Job: close the lower end of a finger drive in a prosthetic hand, carry its motor, and hold the bush in which its lead screw turns. Four drives a hand, 2,400 plates a year.

Take the lead screw's axis as the origin, Y toward the motor.

- Bush: 6.03 mm outside, at (0, 0), pressed in, 1.5 mm long below its flange.
- Motor: axis at (0, 11.2), a 5 mm pilot and two M1.6 threads at X = ±4.75.
- Housing: M1.6 threads at (±6, 0), and two more at (±4.9, 17.8) for the gear cover's screws, which pass through the plate.

A spur pair runs 0.3 mm below the plate, so nothing may stand out there. The distance between the two axes sets the gears' mesh. A blow on the finger pushes the bush away from the housing with about 425 N. The next drive's axis is 16.3 mm away.

The blow of 425 N tries to bend the plate between its two screws, and there is no depth for ribs. A strong sheet is the answer: 7075-T6, 1.5 mm thick, as long as the bush's seat. The stress is estimated at 200 MPa, well under this alloy's yield, and is to be tested.

The outline is laser cut. Round the screw it is a circle of 16.1 mm, which just passes the next drive, and it narrows to 14 mm beside the motor.

The laser isn't trusted with the mesh. The 6 mm seat for the bush and the 5 mm seat for the motor's pilot are drilled undersize and reamed to H7 in one jig, 11.2 mm apart. A drill alone can cut wider than the 0.03 mm of press that holds the bush.

The four screws at plate and motor are countersunk from below, since the gears run 0.3 mm away. The sinks are 3.4 mm wide and 0.8 mm deep, which leaves 0.7 mm of metal beneath. The gear cover's screws pass through plain 1.8 mm holes.

The part in CadQuery (millimetres):

```python
"""Gear plate."""

import math
import cadquery as cq

MODULE = 0.4
PINION_TEETH = 24
GEAR_TEETH = 32
CENTRES = MODULE * (PINION_TEETH + GEAR_TEETH) / 2
JOURNAL_D = 6
MOTOR_PILOT = 5
MOTOR_BOLTS = 9.5
HOUSING_W = 14
HOUSING_BACK = 20.2
HOUSING_FOOT = -61
PLATE_T = 1.5
PLATE_SCREWS, CUP_SCREWS = [(-6, 0), (6, 0)], [(-4.9, 17.8), (4.9, 17.8)]  # the lead screw's thrust lands between the plate's screws
PLATE_SINK = 3.4
PLATE_RIM = 0.1
MOTOR_SCREWS = [(-MOTOR_BOLTS / 2, CENTRES), (MOTOR_BOLTS / 2, CENTRES)]


def belt(workplane, circles, grow=0.0):
    """Tangents and arcs round circles (x, y, r), anticlockwise."""
    rings = [(x, y, r + grow) for x, y, r in circles]
    spans = []
    for (ax, ay, ra), (bx, by, rb) in zip(rings, rings[1:] + rings[:1]):
        heading = math.atan2(by - ay, bx - ax) + math.asin((ra - rb) / math.hypot(bx - ax, by - ay))
        ox, oy = math.sin(heading), -math.cos(heading)
        spans.append(((ax + ox * ra, ay + oy * ra), (bx + ox * rb, by + oy * rb)))
    wire = workplane.moveTo(*spans[0][0])
    for (_, b), (c, _) in zip(spans, spans[1:] + spans[:1]):
        wire = wire.lineTo(*b).tangentArcPoint(c, relative=False)
    return wire.close()


def gearbox_outline():
    side, back = HOUSING_W / 2 - 0.1, HOUSING_BACK - 0.2
    return [(0, 0, 7.95), (side + 2, 4.6, -2), (side - 2, back - 2, 2), (2 - side, back - 2, 2), (-side - 2, 4.6, -2)]


plate = (
    belt(cq.Workplane("XY", origin=(0, 0, HOUSING_FOOT)), gearbox_outline(), PLATE_RIM)
    .pushPoints([(0, 0)])
    .circle(JOURNAL_D / 2)
    .pushPoints([(0, CENTRES)])
    .circle(MOTOR_PILOT / 2)
    .pushPoints(CUP_SCREWS)
    .circle(0.9)
    .extrude(-PLATE_T)
)

# seen from below, y runs the other way
plate = (
    plate.faces("<Z")
    .workplane(origin=(0, 0, 0))
    .pushPoints([(x, -y) for x, y in PLATE_SCREWS + MOTOR_SCREWS])
    .cskHole(2 * 0.9, PLATE_SINK, 90)
)

result = plate
```
